An oil sensor's motor needs a dry home under a turning drum. Heights are from the bracket's top; 0° points away from the hull.

- Bracket: 6 mm plate, 57 mm bore, three M5 screws from below on a 37 mm radius from 0°. The base drops in from above.
- Motor: 22 mm across, from 42 down to −16, hung on a 42 mm plate under a sealed head. The head's spigot is 43.9 × 10 mm; its 62 mm flange seats at 55, with four M3 screws on a 26.5 mm radius from 0°.
- Connector: 7/16-20, 15 mm stem, sealed under a hexagon 17 mm across flats, at −26 facing the hull.
- Drum: 72 mm bore, rim at 18. Its trapped air must keep the parts above 67 dry to 20 m.
- Four M4 pillars on a 46.5 mm radius from 45°, standing at 12.
- A 6 mm rod is bonded in below, 12 mm deep.
- Sea water, oil. Four a year.

Every joint saved is a leak saved, so tube, flange and neck are one piece of 6061, turned from both ends and anodised. Only the head and the connector need seals.

The 102 mm flange, 12 mm thick, takes pillars and bracket screws in threads outside the sealed space. The neck below is at most 56 mm, so it drops through the bracket. Its 26 mm well holds the motor and its leads, with the connector's stem beneath. A 22 mm spot face 21 mm from the axis leaves 8 mm of thread and a flat 18.8 mm wide, enough for the seal under the 17 mm hexagon.

Above, a 62 mm tube with a 44 mm bore takes the head. It clears the drum by 5 mm, too wide to hold oil. From 12 to 30 mm the tube narrows to a 38 mm waist. Above the drum's rim that adds π/4 × (62² − 38²) × 12 = 23 cm³ of air, which matters when 20 m squeezes it to a third. The waist's wall is still 6 mm.

CAD program (CadQuery, mm):

```python
"""Pod base."""

import math
import cadquery as cq


def polar(r, angle):
    return r * math.cos(math.radians(angle)), r * math.sin(math.radians(angle))


def around(r, count, start=0):
    return [polar(r, start + 360 * k / count) for k in range(count)]


PITCH = {2.5: 0.45, 3: 0.5, 4: 0.7, 5: 0.8, 6: 1, 8: 1.25, 10: 1.5, 12: 1.75}
CORE = {2.5: 2.05, 3: 2.5, 4: 3.3, 5: 4.2, 6: 5, 8: 6.8, 10: 8.5}  # tap drills
PORT = 11.11
PLAY = 0.1  # added to the rod's diameter, as room for the glue
EDGE = 0.5
POD_BRACKET_T = 6
POD_FLANGE_D = 102
POD_BASE_T = 12
POD_NECK_D, POD_NECK_L, POD_FOOT_D, POD_FOOT_T = 46, 48, 56, 8
PILLAR_AT = around(46.5, 4, 45)
POD_TUBE_D, POD_TUBE_TOP, POD_BORE, POD_FLOOR, POD_WELL_D, POD_WELL_Z = 62, 55, 44, 34, 26, -33
POD_WAIST_D, POD_WAIST_TOP = 38, 30  # makes room for the drum's trapped air
POD_MOUNT_AT, POD_PORT_Z, POD_PORT_FLAT, POD_PORT_SEAT = around(37, 3), -26, 21, 22
POD_HEAD_SCREW_AT = around(26.5, 4)
POD_HEAD_THREAD = 9
ROD_D = 6
ROD_SOCKET = 12


def profile(*corners):
    """The half section of a turned piece, from corners (diameter, z) or (diameter, z, chamfer)."""
    points = [cq.Vector(c[0] / 2, c[1]) for c in corners]
    outline = []
    for i, corner in enumerate(corners):
        p = points[i]
        if len(corner) == 3:
            for q in (points[i - 1], points[(i + 1) % len(points)]):
                outline.append((p + (q - p).normalized() * corner[2]).toTuple()[:2])
        else:
            outline.append(p.toTuple()[:2])
    return cq.Workplane("XZ").polyline(outline).close()


def drilled(body, d, depth, points, z):
    """Holes going down from a level face."""
    tools = cq.Workplane("XY", origin=(0, 0, z)).pushPoints(points).circle(d / 2).extrude(-depth)
    return body.cut(tools)


def tapped(body, d, depth, points, z):
    """Blind threads; the tap drill goes two pitches deeper."""
    body = drilled(body, d, depth, points, z)
    return drilled(body, CORE[d], depth + 2 * PITCH[d], points, z)


foot = POD_FOOT_T - POD_NECK_L
base = profile(
    (0, -POD_NECK_L), (POD_FOOT_D, -POD_NECK_L, 1), (POD_FOOT_D, foot), (POD_NECK_D, foot),
    (POD_NECK_D, -POD_BRACKET_T), (POD_FOOT_D, -POD_BRACKET_T), (POD_FOOT_D, 0),
    (POD_FLANGE_D, 0, EDGE), (POD_FLANGE_D, POD_BASE_T, EDGE),
    (POD_WAIST_D, POD_BASE_T), (POD_WAIST_D, POD_WAIST_TOP), (POD_TUBE_D, POD_WAIST_TOP),
    (POD_TUBE_D, POD_TUBE_TOP, EDGE), (POD_BORE, POD_TUBE_TOP, 1), (POD_BORE, POD_FLOOR),
    (POD_WELL_D, POD_FLOOR, EDGE), (POD_WELL_D, POD_WELL_Z), (0, POD_WELL_Z),
).revolve(360, (0, 0, 0), (0, 1, 0))

rod_socket = cq.Workplane("XY", origin=(0, 0, -POD_NECK_L)).circle((ROD_D + PLAY) / 2).extrude(ROD_SOCKET)
port_side = cq.Workplane("YZ", origin=(-POD_NECK_D / 2, 0, POD_PORT_Z))
port_seat = port_side.circle(POD_PORT_SEAT / 2).extrude(POD_NECK_D / 2 - POD_PORT_FLAT)
port = cq.Workplane("YZ", origin=(-POD_NECK_D / 2, 0, POD_PORT_Z)).circle(PORT / 2).extrude(POD_NECK_D / 2)
base = base.cut(rod_socket).cut(port_seat).cut(port)

base = drilled(base, 4, POD_BASE_T, PILLAR_AT, POD_BASE_T)
base = drilled(base, 5, POD_BASE_T, POD_MOUNT_AT, POD_BASE_T)
base = tapped(base, 3, POD_HEAD_THREAD, POD_HEAD_SCREW_AT, POD_TUBE_TOP)

result = base
```
